This is the middle piece of a robot's ankle, between shin and foot. The foot pitches by ±30 degrees and rolls by ±15 degrees.

Datum: the middle of the pitch axis, which runs sideways. The roll axis runs fore and aft, 14 mm lower.
- A 10 mm pin lies on each axis, fixed in the shin's fork and in the foot's lugs. Fork and lugs are both 38.08 mm apart inside, and a 1 mm shim fills each side.
- Each pin turns in two ball bearings, 10 x 22 x 6 mm, which this part holds. Their outer faces lie against the shims.
- The foot's bridge is flat and lies 17 mm below the roll axis; it rolls with the foot.
- Each pitch bearing carries up to 1.8 kN.
- Needed: 100 a year.

The shims fix the width at 36 mm both ways. I mill the block from 7075 and bore each pair of seats from its two faces, 22 mm wide and 6 mm deep, with a relieved shoulder behind the outer ring.

With the axes 14 mm apart, the 11 mm pin holes pass each other with 3 mm of metal between them. Above the upper seats and below the lower ones there is also 3 mm, which makes the block 42 mm high.

The lower edges need care. At 15 degrees of roll a square corner would reach 18 sin 15° + 14 cos 15° = 18.2 mm below the roll axis and strike the bridge at 17 mm. Rounded to 14 mm, it reaches 15 mm and clears by 2 mm. The upper edges, front and rear, get the same radius, which follows the bearings and saves weight.

The model, in build123d:

```python
"""Ankle cross. Two bearings on the pitch axis, and two on the roll axis below it."""

import math
from build123d import *

LEFT = (1, 0, 0)
RIGHT = (-1, 0, 0)
BACK = (0, 1, 0)
FRONT = (0, -1, 0)
UP = (0, 0, 1)


def facing(origin, normal, up=UP):
    """The plane at origin that looks along normal, with its y along up."""
    return Plane(origin, x_dir=Vector(up).cross(Vector(normal)), z_dir=normal)


def symmetric(half):
    """A closed outline from its half at x >= 0."""
    return [*half, *((-p[0], *p[1:]) for p in reversed(half) if p[0])]


ANKLE_DROP = 14  # ankle pitch axis to roll axis
BEARINGS = {  # bore, inner ring, outside, width
    "MR63": (3, 4.2, 6, 2.5), "684": (4, 5.6, 9, 4), "6801": (12, 14.9, 21, 5), "6805": (25, 28.8, 37, 7), "3805": (25, 28.8, 37, 10), "6900": (10, 13.8, 22, 6), "6903": (17, 21.2, 30, 7)}
CROSS_HALF = 18
CROSS_R = 14
ANKLE_PIN_D = 10


def outline(corners, radius=0):
    """A face inside corners (x, y) or (x, y, radius)."""
    points, turns = [Vector(*c[:2]) for c in corners], []
    for k, (corner, p) in enumerate(zip(corners, points)):
        r = corner[2] if len(corner) > 2 else radius
        a, b = (points[k - 1] - p).normalized(), (points[(k + 1) % len(points)] - p).normalized()
        half = math.radians(a.get_angle(b)) / 2
        turns.append((p + a * (r / math.tan(half)), p + (a + b).normalized() * (r / math.sin(half) - r), p + b * (r / math.tan(half))) if r else (p,))
    edges = []
    for before, turn in zip(turns[-1:] + turns, turns):
        edges += [Edge.make_line(before[-1], turn[0]), *([Edge.make_three_point_arc(*turn)] if len(turn) > 1 else [])]
    face = Face(Wire(edges))
    return face if face.normal_at().Z > 0 else -face


def posts(plane, spots, d, height, mode=Mode.ADD):
    """Round posts that stand on a plane."""
    with Locations(*(plane.location * Pos(*spot) for spot in spots)):
        Cylinder(d / 2, height, align=(Align.CENTER, Align.CENTER, Align.MIN), mode=mode)


def drilled(plane, spots, d, depth):
    posts(plane.offset(-depth), spots, d, depth, Mode.SUBTRACT)


_, _, seat, width = BEARINGS["6900"]
with BuildPart() as part:
    with BuildSketch(Plane.YZ):
        add(outline(symmetric([(CROSS_HALF, -ANKLE_DROP - CROSS_R, 1), (CROSS_HALF, CROSS_R, 14)])))
    extrude(amount=CROSS_HALF, both=True)
    with BuildSketch(Plane.XZ):
        add(outline(symmetric([(CROSS_HALF, -ANKLE_DROP - CROSS_R, 14), (CROSS_HALF, CROSS_R + 1, 0)])))
    extrude(amount=CROSS_HALF, both=True, mode=Mode.INTERSECT)
    for way, z in ((LEFT, 0), (RIGHT, 0), (FRONT, -ANKLE_DROP), (BACK, -ANKLE_DROP)):
        face = facing((0, 0, z), way).offset(CROSS_HALF)
        drilled(face, [(0, 0)], seat, width)
        drilled(face, [(0, 0)], seat - 4, width + 0.5)
        drilled(face, [(0, 0)], ANKLE_PIN_D + 1, CROSS_HALF)

result = part.part
```
